Two of these keep a ball screw nut from sliding off its shipping sleeve. A fitter pulls them off by hand before mounting the nut.

Seen along the sleeve's axis:
- The sleeve is 22.2 mm across. Each seat in it is 1.9 mm wide, with a floor 21 mm across. It covers 111° either side of the pulling direction.
- The clip must stay in its seat when the nut slides against it in transit.
- It comes off sideways with 50 N at most, without tools, and can be pushed back on for service.
- Nothing may reach more than 27.5 mm from the axis, which is half the height allowed for the nut.

We need 10,000 a year. They see shipping oil and damp storage.

One piece of spring wire can be the grip, the spring and the handle. I take 1.8 mm wire, which fits the 1.9 mm seat, and bend it in a single plane.

The grip's inner radius is 10.4 mm on a floor of 10.5 mm, so it pinches by 0.1 mm and does not rattle. It grips from about 49° to 111° each way, past the widest point. The mouth is then 18.8 mm, and each leg springs 1.1 mm aside to pass the 21 mm floor. I estimate 10 to 40 N for the pull, to be tested.

The legs flare outwards for 9.5 mm, so the clip guides itself back on. Opposite them, the wire necks in and forms a loop with a 10.2 mm opening to pull on. The loop reaches 22.2 mm from the axis, inside the limit. The tightest bend has an inside radius of 2.7 mm, 1.5 times the wire, which it takes without cracking. Blackening and oil protect it in storage.

The model, in build123d:

```python
"""Wire clip."""

from math import acos, degrees
from build123d import *

SLEEVE_D = 22.2
CLIP_GROOVE_DEPTH = 0.6
WIRE_D, LOOP_R, LOOP_AT, NECK_R, FLARE_R = 1.8, 6, 15.3, 10, 3.6
GRIP_END = 111  # the mouth is a little wide, so that the wire passes the sleeve at 0.6 of yield
FLARE, LEG_L = 39, 9.5
PINCH = 0.1
GRIP_R = (SLEEVE_D + WIRE_D) / 2 - CLIP_GROOVE_DEPTH - PINCH


def corner(a, b, c):
    """The angle between the sides a and b of a triangle."""
    return degrees(acos((a * a + b * b - c * c) / (2 * a * b)))


GRIP_START = corner(LOOP_AT, GRIP_R + NECK_R, LOOP_R + NECK_R)
NECK = corner(GRIP_R + NECK_R, LOOP_R + NECK_R, LOOP_AT)
CLIP_BENDS = [(LOOP_R, GRIP_START + NECK), (NECK_R, -NECK), (GRIP_R, GRIP_END - GRIP_START), (FLARE_R, -FLARE)]

with BuildPart() as clip:
    with BuildLine():
        at, heading = (LOOP_AT + LOOP_R, 0), (0, 1)
        for radius, angle in CLIP_BENDS:
            bend = JernArc(at, heading, radius, angle)
            at, heading = bend @ 1, bend % 1
        leg = Line(at, at + heading * LEG_L)
        mirror(about=Plane.XZ)
    with BuildSketch(Plane(leg @ 1, z_dir=heading)):
        Circle(WIRE_D / 2)
    sweep()

result = clip.part
```
